Eight pipette pistons ride on this plate, which a turning M3 x 0.5 steel screw moves up and down. Distances are from the screw's axis.

The pistons are 0.8 mm thick, on a 5.5 mm radius, with heads 1.5 mm across and 0.6 mm high. A 1.5 mm rubber pad (13.4 mm outside, 7.3 mm inside) must press on the heads, squeezed 0.3 mm by a steel plate with holes 18 mm apart. Square to that line, a 2.5 mm guide rod at 9.3 mm prevents rotation. Opposite the rod, a board at 10.2 mm senses a flag reaching 8 mm out, 2.5 to 6 mm sideways. Along the holes' line 12 mm is free.

The end stops are 43.5 mm apart and travel between them is 30 mm. Seal drag is about 5 N. Reversals must lose no motion, even as the thread wears. The motor gives 3.3 N mm, and each newton of thrust takes 0.315. It sees 121 °C occasionally. 3,000 a year.

Play in the thread would cost volume at every reversal. A spring strong enough to beat the 5 N drag would make the motor push over 10 N, and 10 x 0.315 = 3.2 N mm is nearly all it has. So the nut closes on the screw itself: its upper 7.7 mm is slit into three fingers, with a shallow groove for a small stretched O-ring. The lower 5.8 mm stays whole, over 11 turns of thread. Total height is 43.5 - 30 = 13.5 mm.

Acetal slides well on steel and lets the fingers flex; it limits autoclaving to occasional runs. Plate, slits and flag are moulded, and the thread is tapped afterwards.

Two posts stand 1.8 mm above the 4 mm plate: 0.6 for the heads plus 1.5 for the pad, less 0.3 squeeze. The piston holes are 1.0 mm, so each piston can shift 0.1 mm and find its own bore. An open fork, 2.7 mm wide, runs on the rod and takes only 3.3 / 9.3 = 0.35 N.

The model, in build123d:

```python
"""Backplate."""

from build123d import *

DRAFT = 0.7
PLAY = 0.2
CHANNELS = 8
PISTON_D = 0.8
PISTON_HEAD_H = 0.6
PISTON_CIRCLE = 5.5
ROD_D = 2.5
ROD_AT = 9.3
PLATE_R = 7.2
PLATE_HALF = 6.7
PLATE_T = 4
PLATE_EAR = 4.2
HUB_D = 7
HUB_H = 13.5
PLATE_SCREWS = 18
FINGERS = 3
FINGERS_D = 5
SLIT = 1
GARTER_CORD = 1
GARTER_SEAT = 4.6
GARTER_Z = 12.2
PAD_T = 1.5
PAD_SQUEEZE = 0.3
SCREW_D = 3
RETAINER_SEAT = PLATE_T + PISTON_HEAD_H + PAD_T - PAD_SQUEEZE
PILOT_TINY = 1.3
FOOT = Plane.XY
PISTONS = PolarLocations(PISTON_CIRCLE, CHANNELS, 180 / CHANNELS).locations


def prism(points, z0, z1, taper=0, plane=FOOT):
    """A polygon, or a rectangle by two corners, from z0 to z1; it narrows by taper."""
    if len(points) == 4 and not isinstance(points[0], (tuple, Vector)):
        x0, y0, x1, y1 = points
        points = [(x0, y0), (x1, y0), (x1, y1), (x0, y1)]
    with BuildPart() as body:
        with BuildSketch(plane.offset(z0)):
            Polygon(*points, align=None)
        extrude(amount=abs(z1 - z0), dir=plane.z_dir * (z1 - z0), taper=taper)
    return body.part


def post(x, y, d, z0, z1, taper=0, plane=FOOT):
    with BuildPart() as body:
        with BuildSketch(plane.offset(z0)), Locations((x, y)):
            Circle(d / 2)
        extrude(amount=abs(z1 - z0), dir=plane.z_dir * (z1 - z0), taper=taper)
    return body.part


def nut_slits():
    return [place * prism((0, -SLIT / 2, FINGERS_D, SLIT / 2), RETAINER_SEAT, HUB_H + 1, -0.55) for place in PolarLocations(0, FINGERS)]


def nut_fingers():
    """The nut before it is slit, with a groove for the garter."""
    with BuildPart() as nut:
        add(post(0, 0, FINGERS_D, HUB_H, RETAINER_SEAT, -0.55))
        with Locations((0, 0, GARTER_Z)):
            Torus((GARTER_SEAT + GARTER_CORD) / 2, GARTER_CORD / 2, mode=Mode.SUBTRACT)
    return nut.part


with BuildPart() as plate:
    with BuildSketch():
        SlotCenterToCenter(PLATE_SCREWS, PLATE_EAR + 0.2)
    extrude(amount=PLATE_T, taper=DRAFT)
    add([post(0, 0, 2 * PLATE_R, 0, PLATE_T, DRAFT) & prism((-9, -PLATE_HALF, 9, PLATE_HALF), 0, PLATE_T, DRAFT), post(0, 0, HUB_D, PLATE_T, RETAINER_SEAT, DRAFT)])
    add(nut_fingers())
    add(prism((2.5, -8, 6, -3.8), 0, PLATE_T, DRAFT))
    with BuildSketch(), Locations((0, ROD_AT - 1)):  # fork on the guide rod
        Rectangle(ROD_D + 4, 5.6)
        with Locations((0, 2.5)):
            SlotCenterToCenter(4, ROD_D + PLAY, 90, mode=Mode.SUBTRACT)
    extrude(amount=PLATE_T - 1)
    with GridLocations(PLATE_SCREWS, 0, 2, 1):
        add(post(0, 0, PLATE_EAR, PLATE_T, RETAINER_SEAT, DRAFT))
        Hole(PILOT_TINY / 2)
    Hole(SCREW_D / 2)
    add(nut_slits(), mode=Mode.SUBTRACT)
    with Locations(*PISTONS):
        Hole(PISTON_D / 2 + 0.1)

result = plate.part
```
